Half of the box round a toy foot's drive, split in the foot's middle plane. It lies on the left in both feet, so the wheel may be on either side. Positions are x rearward, z above the floor; depths from the split.

- 2 mm axle: 8.5, 11. 1.5 mm pins, 10 long, centred: −1.16, 13.76; 5, 21.7; −24.5, 6.
- Gears on the first three: radii 8.4, 8.4, 7, depth 3.9. The last carries a 12 × 5.6 idler.
- Motor above, axis x 5, face z 30.8: boss 6.15, flats 15.1 apart. Its pinion, 5.3 across, reaches down to z 24.8.
- Cover: 2 mm screws at −14.5, 10 and 14.5, 23.6; 1.68 mm dowel holes, 3 deep, at −11.9, 12.5 (slotted) and 12.5, 26.9.
- Foot shells: 2.55 mm holes at −7.3, 15.5 and, in the inner shell only, 4.5, 26.3, from depth 5.7. In the right foot only, the forefoot seats at −28.3, 10.2, depth 8.1, held by a 2 × 6 screw whose head lies at depth 9.6.
- The wheel's hub starts at depth 5.9.

Stall: 0.078 N m at the axle. 120,000 yearly.

Steel turns in this piece, so it is acetal, in which a greased axle runs without bushes. Everything opens toward the split or points away from it, so the mould needs no slides.

The gears lie in round bays, 3.95 mm deep, with an end wall of 1.75 mm. Round the largest gears the side wall is 1 mm. That brings the case to 9.75 mm from the axle and leaves 1.25 mm over the floor.

The pins stand snug in blind bores, so they can't wander out. The axle's 2.1 mm bore goes right through, because the wheel may sit on this side. Stall puts 0.078/0.008 = 9.8 N on the last teeth, so the seats that set the gears' centres are held to 0.12 mm in position.

Both halves clamp the motor's boss in a 6.1 mm bore, and a cheek on its flat stops it turning. Two 1.6 mm dowels find the cover before the pins do. Outside, 2.4 mm pegs locate the case in the foot, two in an inner shell and one in an outer, and in the right foot a post takes the toe screw.

CAD program (CadQuery, mm):

```python
"""Gear case."""

from math import dist, radians, tan
import cadquery as cq

DRAFT = 0.8
PILOT_D = 1.6
BOSS_D = 4.1
TOE_SCREW, TOE_SEAT = (-28.3, 10.2), 8.1
MODULE = 0.5
PINION_Z = 8
WHEEL_Z = 32
CENTRES = MODULE * (PINION_Z + WHEEL_Z) / 2 + 0.05
TYRE_D = 22
IDLER_D = 12
AXLE_D = 2
PIN_D = 1.5
PIN_L = 10
GEAR_RUN = 0.1
AXLE_AT, CROWN_AT, IDLER_AT = (8.5, TYRE_D / 2), (5, 21.7), (-24.5, IDLER_D / 2)
CASE_IN = 3.95
CASE_OUT = 5.7
IDLER_W = 5.6
CROWN_GATE_R = 3
GATE_SUNK = 0.55
MOTOR_FLATS = 15.1
MOTOR_Z = CROWN_AT[1] + 9.1
MOTOR_BOSS_D = 6.15
MOTOR_CHEEK = (4, 0.9, 2.5)
CASE_SCREWS, CASE_PEGS, CASE_PEG_D = [(-14.5, 10), (14.5, 23.6)], [(-7.3, 15.5), (4.5, 26.3)], 2.4
CASE_DOWELS, CASE_DOWEL = [(-11.9, 12.5), (12.5, 26.9)], (1.6, 2.5)


def inset(outline, by):
    """An anticlockwise polygon's corners, moved inward."""
    out = []
    for before, p, after in zip([outline[-1], *outline], outline, [*outline[1:], outline[0]]):
        u = (cq.Vector(*p) - cq.Vector(*before)).normalized()
        v = (cq.Vector(*after) - cq.Vector(*p)).normalized()
        scale = by / (1 + u.dot(v))
        out.append((p[0] - (u + v).y * scale, p[1] + (u + v).x * scale))
    return out


def loop(outline, y, round_by):
    """A closed wire through the corners (x, z) at y, each rounded over round_by along both its sides."""
    corners = [cq.Vector(x, y, z) for x, z in outline]
    near = lambda p, q: p + (q - p).normalized() * round_by
    bends = [
        (near(p, a), p, near(p, b))
        for a, p, b in zip([corners[-1], *corners], corners, [*corners[1:], corners[0]])
    ]
    edges = []
    for this, then in zip(bends, bends[1:] + bends[:1]):
        edges += [cq.Edge.makeBezier(list(this)), cq.Edge.makeLine(this[2], then[0])]
    return cq.Wire.assembleEdges(edges)


def post(place, y0, y1, d, draft=0.7):
    """A boss or core pin along y at place (x, z), d across at y0; it narrows toward y1 by the draft angle."""
    length = abs(y1 - y0)
    cone = cq.Solid.makeCone(
        d / 2,
        d / 2 - length * tan(radians(draft)),
        length,
        cq.Vector(place[0], y0, place[1]),
        cq.Vector(0, 1 if y1 > y0 else -1, 0),
    )
    return cq.Workplane(obj=cone)


def spun(place, profile):
    """A profile of (radius, y) corners, turned about the line along y at place (x, z)."""
    return (
        cq.Workplane("XY", origin=(place[0], 0, place[1]))
        .polyline(profile)
        .close()
        .revolve(360, (0, 0, 0), (0, 1, 0))
    )


def spur_place():
    """The spur gear lies ahead of the line from the axle to the crown gear, a centre distance from both."""
    span = dist(AXLE_AT, CROWN_AT)
    half = span / 2
    rise = (CENTRES ** 2 - half ** 2) ** 0.5
    c, s = (CROWN_AT[0] - AXLE_AT[0]) / span, (CROWN_AT[1] - AXLE_AT[1]) / span
    return (AXLE_AT[0] + half * c - rise * s, AXLE_AT[1] + half * s + rise * c)


SPUR_AT = spur_place()
GEAR_BAYS = [(AXLE_AT, 8.65), (SPUR_AT, 8.65), (CROWN_AT, 7.4)]
KEEL = [(IDLER_AT[0] - 7, 3.4), (SPUR_AT[0], 3.4), (SPUR_AT[0], 17), (IDLER_AT[0] + 9, 13.4), (IDLER_AT[0] - 7, 12.6)]
KEEL_POCKET = ((-13.8, 6), 1.6)


def case_room():
    """The room for the gears, the crown gear's shaft and the idler."""
    room = (
        cq.Workplane("XZ", origin=(0, 1, 0))
        .moveTo(*CROWN_AT)
        .rect(2 * 3.4, MOTOR_Z - 1.3 - CROWN_AT[1], centered=(True, False))
        .extrude(CASE_IN + 1, taper=DRAFT)
    )
    idler_room = (
        cq.Workplane("XZ", origin=(0, 1, 0))
        .moveTo(IDLER_AT[0] - 9, 1)
        .rect(9 + 6.6, 15, centered=False)
        .extrude(CASE_IN + 1, taper=DRAFT)
    )
    for p, r in [*GEAR_BAYS, KEEL_POCKET]:
        room = room.union(post(p, 1, -CASE_IN, 2 * r + 0.15))
    return room, idler_room


def motor_bore():
    """The halves clamp the motor's boss."""
    return (
        cq.Workplane("XY", origin=(CROWN_AT[0], 0, MOTOR_Z - 2))
        .circle((MOTOR_BOSS_D - 0.05) / 2)
        .extrude(3)
    )


def motor_cheek():
    """A shelf with a cheek that lies on the motor's flat, and keeps it from turning."""
    (wide, thick, high), flat = MOTOR_CHEEK, MOTOR_FLATS / 2 + 0.05
    corners = [(0, -1.3), (flat + thick, -1.2), (flat + thick, high), (flat + 0.1, high), (flat, 0), (0, 0)]
    return (
        cq.Workplane("YZ", origin=(CROWN_AT[0] - wide, 0, 0))
        .polyline([(-v, MOTOR_Z + w) for v, w in corners])
        .close()
        .extrude(wide)
    )


def gear_case():
    keel = cq.Solid.makeLoft(
        [loop(KEEL, 0, 1.5), loop(inset(KEEL, CASE_OUT * tan(radians(DRAFT))), -CASE_OUT, 1.5)],
        True,
    )
    tower = (
        cq.Workplane("XZ")
        .moveTo(*CROWN_AT)
        .rect(10, MOTOR_Z - CROWN_AT[1], centered=(True, False))
        .extrude(CASE_OUT, taper=DRAFT)
    )

    case = post(GEAR_BAYS[0][0], 0, -CASE_OUT, 2 * (GEAR_BAYS[0][1] + 1.05) + 0.1)
    for p, r in GEAR_BAYS[1:]:
        case = case.union(post(p, 0, -CASE_OUT, 2 * (r + 1.05) + 0.1))
    case = case.union(cq.Workplane(obj=keel)).union(tower)
    for p in CASE_SCREWS:
        case = case.union(post(p, 0, -CASE_OUT, BOSS_D + 0.5))
    case = case.union(post(CASE_DOWELS[1], 0, -CASE_OUT, BOSS_D + 0.1))
    case = case.union(motor_cheek())

    for room in case_room():
        case = case.cut(room)
    case = case.cut(motor_bore())

    case = case.union(post(IDLER_AT, -(CASE_OUT - 0.5), -(IDLER_W / 2 + 0.2), BOSS_D))
    case = case.cut(
        spun(
            CROWN_AT,
            [
                (CROWN_GATE_R - 1, -(CASE_IN - 0.2)),
                (CROWN_GATE_R + 1, -(CASE_IN - 0.2)),
                (CROWN_GATE_R + 0.8, -(CASE_IN + GATE_SUNK)),
                (CROWN_GATE_R - 0.8, -(CASE_IN + GATE_SUNK)),
            ],
        )
    )
    pegs = (
        cq.Workplane("XZ", origin=(0, -(CASE_OUT - 0.5), 0))
        .pushPoints(CASE_PEGS)
        .circle(CASE_PEG_D / 2)
        .extrude(2.5)
    )
    case = case.union(pegs)
    case = case.union(post(TOE_SCREW, -(CASE_OUT - 0.5), -TOE_SEAT, BOSS_D + 0.15))
    case = case.cut(post(TOE_SCREW, -(TOE_SEAT + 1), -3, PILOT_D + 0.08, 0.6))

    for place in (SPUR_AT, CROWN_AT, IDLER_AT):  # blind: the pins stand snug in the case
        r, cone, floor = PIN_D / 2, 0.1, PIN_L / 2
        mouth = IDLER_W / 2 + 0.2 if place == IDLER_AT else CASE_IN
        case = case.cut(
            spun(place, [(0, 0), (r + cone, 0), (r + cone, -mouth), (r, -mouth - cone), (r, -floor), (0, -floor)])
        )
    r = (AXLE_D + GEAR_RUN) / 2
    case = case.cut(
        spun(AXLE_AT, [(0, 0), (r + 0.25, 0), (r + 0.25, -CASE_IN), (r, -CASE_IN - 0.3), (r, -8), (0, -8)])
    )

    d, length = CASE_DOWEL
    for p in CASE_DOWELS:  # the dowels enter the cover before the pins do
        case = case.union(
            spun(p, [(0, -0.5), (d / 2, -0.5), (d / 2, length - 0.8), (d / 2 - 0.35, length), (0, length)])
        )
    for p in CASE_SCREWS:
        case = case.cut(post(p, 0.5, -8, PILOT_D + 0.08, 0.6))
    return case


result = gear_case()
```
